This part holds the left edges of 25 wafers, 300 × 0.775 mm, in a carrier. Origin: the wafers' axis; y points to the door, the left side is negative x.

Resting undersides are at z 42.5 and every 10 mm above. Over and under the wafers, a robot needs everything inside x −125 free. The shut door pushes each wafer back with about 2.5 N; it must then sit 3.2 mm back and 2.1 mm up, clear of its shelf. With the door off, it must not slide out.

The shell offers four brackets, 2.5 mm thick, at z 74, 134, 194 and 254. Their 45 degree edges lie 154.25 mm from the axis, and each has a 2.2 mm slot at x −100, ending at y −123.5. Past the slot they run on to x −92, with their front there at y −118. Two 4 mm pegs point forward at x −169.5, z 74 and 254, tips at y 134. The floor, at z 24, has a slot from x −153.5 to −145, y 7 to 25.

It slides in from the front and must come out for replacement. Static must drain. 20,000 a year.

Only the wafer's edge may be touched, and by something that neither sheds dust nor holds charge: carbon-filled PEEK, from a polished tool. One comb with a 2 mm wall carries all 25 slots, so their pitch comes from a single mould. Its shelves taper because it is drawn sideways.

Each shelf has two low beads that rise outward by 1 degree, so a wafer rests on its edge alone. A 1 mm stop near the front keeps it in. At the rear the wall turns to 45 degrees and bears on the brackets. There a 55 degree ramp turns the door's push into lift and leads the edge into a V.

With the shell's brackets at z 74, 134, 194 and 254, four wafers cannot reach their V, whatever this part's shape. In slots 4, 10, 16 and 22 the edge goes back to y −121 at x −93, 3 mm past the front of a bracket that fills z 73.2 to 74.8, and likewise every 60 mm above; the wafer has to rise from 72.5 to 74.6 just there, and jams. So the shell's designer is asked to move its brackets and pegs up 5 mm: brackets to z 79, 139, 199 and 259, pegs to 79 and 259. That leaves over 2.5 mm to the wafers above and below. This part's fork and ears are drawn at those heights, so it fits only a shell with that change.

A fork on the lowest bracket and a round hole on the lower peg set the height. The upper peg has a slot 1.5 mm longer, so the comb's length is free to vary. A sprung clip drops 1 mm into the floor's slot; lifting its tip frees the comb.

The part in CadQuery (millimetres):

```python
"""Left wafer support."""

import math
import cadquery as cq

DRAFT = 1
SLOPE = math.tan(math.radians(DRAFT))
PLAY = 0.2


def both(*places):
    """These places, and their mirror images across x = 0."""
    return [(side * x, y) for x, y in places for side in (1, -1)]


def span(x0, x1, y0, y1):
    return [(x0, y0), (x1, y0), (x1, y1), (x0, y1)]


DATUM = -1.5
WAFER_D = 300
SLOTS = 25
PITCH = 10
FIRST_SLOT = DATUM + 44
SLOT_Z = [FIRST_SLOT + PITCH * i for i in range(SLOTS)]
DOOR_Z = DATUM + 166.5
WALL = 3.5
REAR = -171
FLOOR = 24
CLAMP_REACH = 16
BREATHERS = both((130, CLAMP_REACH))
GRILLE = [span(-23.5, -15, -9, 9), span(-11, -2, -20, 20), span(2, 11, -20, 20), span(15, 23.5, -9, 9)]
SLOT_BOTTOM, SHELF_TIP, SHELF_WAIST, SHELF_FRONT, SHELF_T, BEAD_Y, COMB_WALL = 151.5, 126, 141, 78, 2.6, 70, 2
STOP_R, STOP_ANGLE, STOP_H = 151, 29, 1
SET_DOWN, V_DEEP, RAMP, V_HIGH = 151.75, 0.5, 55, DOOR_Z - SLOT_Z[SLOTS // 2]
BACKSTOP, TAIL_X, TAIL_Y, COMB_R, COMB_Z = SET_DOWN + V_DEEP, 99, -123, 120, (34, 291)
# The shell's brackets, 5 mm up from the brief's heights, lie between a wafer in its V and the next one at rest
BRACKET_Z, BRACKET_T, BRACKET_FRONT = (79, 139, 199, 259), 2.5, -98
EAR_Z, EAR_H, EAR_T, PEG_X, PEG_Y, PEG_D = (BRACKET_Z[0], BRACKET_Z[-1]), 22, 3, 169.5, 130, 4
CLIP_X, CLIP_L, CLIP_T, CLIP_CATCH = 146, 30, 2, 1


def opening(y):
    return (y - REAR) * SLOPE


def backstop_reach(out):
    """x - y on the 45 degree plane that lies so far behind the roots of the Vs."""
    return (BACKSTOP + out) * math.sqrt(2)


def comb_line(out):
    """The support's wall in plan: straight beside the wafer, at 45 degrees as its backstop, and straight again as its tail."""
    x, tail, reach = SLOT_BOTTOM + out, TAIL_X + out, backstop_reach(out)
    return [(x, SHELF_FRONT), (x, x - reach), (tail, tail - reach), (tail, TAIL_Y)]


def rounded_plate(outline, r, start, end):
    """A plate from z = start to end, rounded at the outline's second corner."""
    return (
        cq.Workplane("XY", origin=(0, 0, start))
        .polyline(outline).close()
        .extrude(end - start)
        .edges(cq.selectors.NearestToPointSelector((*outline[1], (start + end) / 2)))
        .fillet(r)
    )


def slot():
    """One shelf and its backstop, with the resting wafer's underside at z = 0."""
    line = comb_line(COMB_WALL / 2)[:3]
    bead_x = math.sqrt((WAFER_D / 2) ** 2 - BEAD_Y**2)
    crest = lambda x: (x - bead_x) * SLOPE
    root, tip = SLOT_BOTTOM + 1, SHELF_TIP
    shelf = (
        cq.Workplane("XZ")
        .polyline([(tip, crest(tip) - 0.4), (tip, -crest(tip) - SHELF_T + 0.2), (root, -crest(root) - SHELF_T + 0.2), (root, crest(root) - 0.4)])
        .close()
        .extrude(100, both=True)
    )
    # Two low beads carry the wafer's edge, and a stop along that edge keeps it in when the door is off
    flank = 0.8 / math.tan(math.radians(40))
    bead = lambda x, y: [(y - 1.5, crest(x) - 0.8), (y + 1.5, crest(x) - 0.8), (y + 1.5 - flank, crest(x)), (y - 1.5 + flank, crest(x))]
    for y in (-BEAD_Y, BEAD_Y):
        shelf = shelf.union(
            cq.Workplane("YZ", origin=(tip, 0, 0))
            .polyline(bead(tip, y)).close()
            .workplane(offset=root - tip)
            .polyline(bead(root, y)).close()
            .loft()
        )
    along = lambda y: ((STOP_R - 0.3 - y * math.sin(math.radians(STOP_ANGLE))) / math.cos(math.radians(STOP_ANGLE)), y)
    stop = (
        cq.Workplane(cq.Plane(origin=(0, 0, crest(0)), xDir=(1, 0, SLOPE), normal=(-SLOPE, 0, 1)))
        .workplane(offset=-0.6)
        .polyline([along(BEAD_Y + 1), (root + 2, BEAD_Y), (root + 2, SHELF_FRONT - 0.5), along(SHELF_FRONT - 1)])
        .close()
        .extrude(STOP_H + 0.6, taper=25)
    )
    waist = (
        cq.Workplane("XY")
        .moveTo(tip - 1, 5 - BEAD_Y)
        .threePointArc((SHELF_WAIST, 0), (tip - 1, BEAD_Y - 5))
        .close()
        .extrude(10, both=True)
    )
    plan = rounded_plate([*line, (line[-1][0], SHELF_FRONT - 2)], COMB_R + COMB_WALL / 2, -5, 5).cut(waist)
    shelf = shelf.union(stop).intersect(plan)
    # The ramp leads down from the V to the shelf's level; above the V the wafer has room to be set down
    lean, foot = math.tan(math.radians(90 - RAMP)), -0.4
    toe, top = BACKSTOP - (V_HIGH - foot) * lean, V_HIGH + V_DEEP / lean
    section = [(toe, foot), (toe, foot - 0.5), (SET_DOWN, foot - 2), (SET_DOWN, top - PITCH), (BACKSTOP, V_HIGH - PITCH), (BACKSTOP + 1, V_HIGH - PITCH), (BACKSTOP + 1, V_HIGH), (BACKSTOP, V_HIGH)]
    backstop = (
        cq.Workplane(cq.Plane(origin=(0, 0, 0), xDir=(1, -1, 0), normal=(-1, -1, 0)))
        .polyline(section).close()
        .extrude(20, both=True)
        .intersect(
            cq.Workplane("XY")
            .polyline(span(TAIL_X, SLOT_BOTTOM, TAIL_Y, BRACKET_FRONT - 2)).close()
            .extrude(PITCH, both=True)
        )
    )
    return shelf, backstop


def make_right_support():
    # A comb of 25 slots; it slides onto the shell's brackets and pegs until its clip drops into the slot in the floor
    (x0, y0), *_ = comb_line(COMB_WALL / 2)
    shelf, backstop = slot()
    inside = [(TAIL_X - 10, TAIL_Y), (TAIL_X - 10, SHELF_FRONT)]
    support = rounded_plate(comb_line(COMB_WALL) + inside, COMB_R + COMB_WALL, *COMB_Z).cut(
        rounded_plate(comb_line(0) + inside, COMB_R, *COMB_Z)
    )
    places = cq.Workplane("XY").pushPoints([(0, 0, z) for z in SLOT_Z])
    support = support.union(places.eachpoint(lambda loc: shelf.val().moved(loc)))
    support = support.union(places.eachpoint(lambda loc: backstop.val().moved(loc)))
    last = SLOT_Z[-1] + PITCH
    below = cq.Workplane("XY", origin=(0, 0, COMB_Z[1] - last)).rect(400, 400).extrude(-PITCH)
    support = support.union(backstop.intersect(below).translate((0, 0, last)))
    # A fork on the lowest bracket and a round hole on the lower peg set the height; the upper peg has a slot
    z, gap = BRACKET_Z[0], BRACKET_T / 2 - (TAIL_Y - REAR - WALL) * SLOPE / 2 + 0.1
    for way in (1, -1):
        support = support.union(
            cq.Workplane("YZ", origin=(TAIL_X, 0, 0))
            .polyline([(TAIL_Y + dy, z + way * dz) for dy, dz in ((0, gap), (-5, gap), (-8, gap + 2), (-8, gap + 4), (0, gap + 8))])
            .close()
            .extrude(COMB_WALL)
        )
    ear = [(x0 - 1, y0 - 2), (x0 + 1, y0 - 10), (PEG_X - 4.7, PEG_Y), (PEG_X + 3.7, PEG_Y), (PEG_X + 3.7, PEG_Y + EAR_T), (PEG_X - 7, PEG_Y + EAR_T), (x0 - 1, y0)]
    for z, long in zip(EAR_Z, (0, 1.5)):
        support = support.union(
            cq.Workplane("XY", origin=(0, 0, z - EAR_H / 2)).polyline(ear).close().extrude(EAR_H)
        )
        peg = cq.Workplane("XZ", origin=(PEG_X, PEG_Y, z))
        peg = peg.slot2D(PEG_D + 0.1 + long, PEG_D + 0.1, 90) if long else peg.circle(PEG_D / 2 + 0.05)
        support = support.cut(peg.extrude(-EAR_T))
    # The clip; lifting its tip frees the support
    catch = BREATHERS[0][1] + GRILLE[-1][2][1] - PLAY
    floor = FLOOR + WALL - opening(catch)
    root, under, low = catch - CLIP_L, floor + 1.8, floor - CLIP_CATCH
    outline = cq.Wire.makePolygon(
        [cq.Vector(y, z, 0) for y, z in (
            (root - 6, COMB_Z[0] + 2), (root - 3, under), (catch - 8, under), (catch - 1, low), (catch, low), (catch, under), (catch + 5, under), (catch + 5, under + CLIP_T),
            (root + 1, under + CLIP_T), (root, under + CLIP_T + 1), (root - 1, COMB_Z[0] + 2))],
        close=True,
    )
    narrowed = outline.offset2D(-(x0 - CLIP_X) * math.tan(math.radians(0.5)), "intersection")[0]
    clip = cq.Solid.makeLoft(
        [wire.moved(cq.Plane.named("YZ", (x, 0, 0)).location) for wire, x in ((outline, x0), (narrowed, CLIP_X))],
        True,
    )
    return support.union(cq.Workplane(obj=clip))


result = make_right_support().mirror("YZ")
```
